- Holds one side of a 1,900 high air conditioner to the indoor face of a wall, and presses a foam gasket on it.
- Datum: x outward from the unit's side face, y indoors from the gasket's seat, z from the unit's mid-height; mm.
- Wall opening: edge at x 7.
- Wall bolts: seven M8 at x 20, z 0, ±240, ±480 and ±720, in holes of 10.
- Unit's side: M5 screws at y 14, z ±180, ±540 and ±900.
- The front panel's edge lies on the side face at y 27 and must come off freely.
- Worst load: the sill bears nothing, and the parts on both sides share 230 kg, 1,128 N each.
- In view from the aisle, indoors.
- Needed for the left and the right side: 4,000 a year.

This is an angle between two faces at right angles, folded from 2 mm galvanised steel. Laser cutting places its 13 holes without a die, and powder coating suits a part in plain view.

- **Wall leg, 32 wide.** It laps the wall by 25 beyond the opening's edge, with the bolts near the middle of that lap: 13 from the opening and 12 from the outer edge.
- **Unit leg, 26 wide.** It turns indoors, where the screws can be reached with the unit in the wall, and ends 1 short of the front panel.
- **Length, 1,900.** The full height of the unit, so the gasket is backed all the way.
- **Screws.** Six share the weight: 1,128 / 6 = 188 N each, and 188 / (5 x 2) = 19 MPa of bearing on the sheet. Their holes are 5.5.

Both rows of holes are even about the middle, so the piece turned end for end fits the other side.

CAD program (build123d, mm):

```python
"""Side flange. Here y runs outdoors, against the brief's: the screws at its y 14 lie at y -14."""

import math
from build123d import *

T = 1.5
T_HEAVY = 2
CLEAR = {3: 3.4, 4: 4.5, 5: 5.5, 6: 6.6, 8: 9, 10: 11}
HEIGHT = 1900
FLANGE_LEG = 26
FLANGE_SCREW_IN = 14
WALL_HOLE = 10
SIDE_FLANGE = dict(length=HEIGHT, reach=32, row=20, bolts=[240 * k for k in range(-3, 4)], screws=[360 * (k - 2.5) for k in range(6)])
CUT = Mode.SUBTRACT


def at_x(x):
    return Plane.YZ.offset(x)


def at_y(y):
    """Sketches lie in x and z; a positive extrusion runs indoors."""
    return Plane.XZ.offset(-y)


def at_z(z):
    return Plane.XY.offset(z)


def bent_line(points, radii):
    """Straights through the points, with an arc at each corner."""
    points = [Vector(p) for p in points]
    edges, last = [], points[0]
    for a, b, c, r in zip(points, points[1:], points[2:], radii):
        back, on = (a - b).normalized(), (c - b).normalized()
        half = math.radians(back.get_angle(on)) / 2
        start, end = b + back * (r / math.tan(half)), b + on * (r / math.tan(half))
        crown = b + (back + on).normalized() * (r / math.sin(half) - r)
        edges += [Edge.make_line(last, start), Edge.make_three_point_arc(start, crown, end)]
        last = end
    return [*edges, Edge.make_line(last, points[-1])]


def folded(plane, points, t=T, radius=None):
    """Section of a folded sheet: the points follow one face, and the metal lies to their left."""
    radius = radius or t
    near = [Vector(p) for p in points]
    ways = [(b - a).normalized() for a, b in zip(near, near[1:])]
    lefts = [Vector(-w.Y, w.X) for w in (ways[0], *ways, ways[-1])]
    far = [p + (a + b) * (t / (1 + a.dot(b))) for p, a, b in zip(near, lefts, lefts[1:])]
    outside = [a.cross(b).Z > 0 for a, b in zip(ways, ways[1:])]
    edges = bent_line(near, [radius + t * o for o in outside]) + bent_line(far, [radius + t * (not o) for o in outside])
    with BuildSketch(plane) as section:
        make_face([*edges, Edge.make_line(near[0], far[0]), Edge.make_line(near[-1], far[-1])])
    return section.sketch


def circles(plane, d, centres=((0, 0),)):
    with BuildSketch(plane) as sketch:
        with Locations(*centres):
            Circle(d / 2)
    return sketch.sketch


def flange_angle(length, reach, row, bolts, screws, corner=0):
    with BuildPart() as flange:
        extrude(folded(at_z(0), [(reach, 0), (0, 0), (0, -FLANGE_LEG)], T_HEAVY), length / 2, both=True)
        if corner:
            fillet(flange.edges().filter_by(Axis.Y).group_by(Axis.X)[-1], corner)
        extrude(circles(at_y(0), WALL_HOLE, [(row, z) for z in bolts]), T_HEAVY, mode=CUT)
        extrude(circles(at_x(0), CLEAR[5], [(-FLANGE_SCREW_IN, z) for z in screws]), T_HEAVY, mode=CUT)
    return flange.part


result = flange_angle(**SIDE_FLANGE)
```
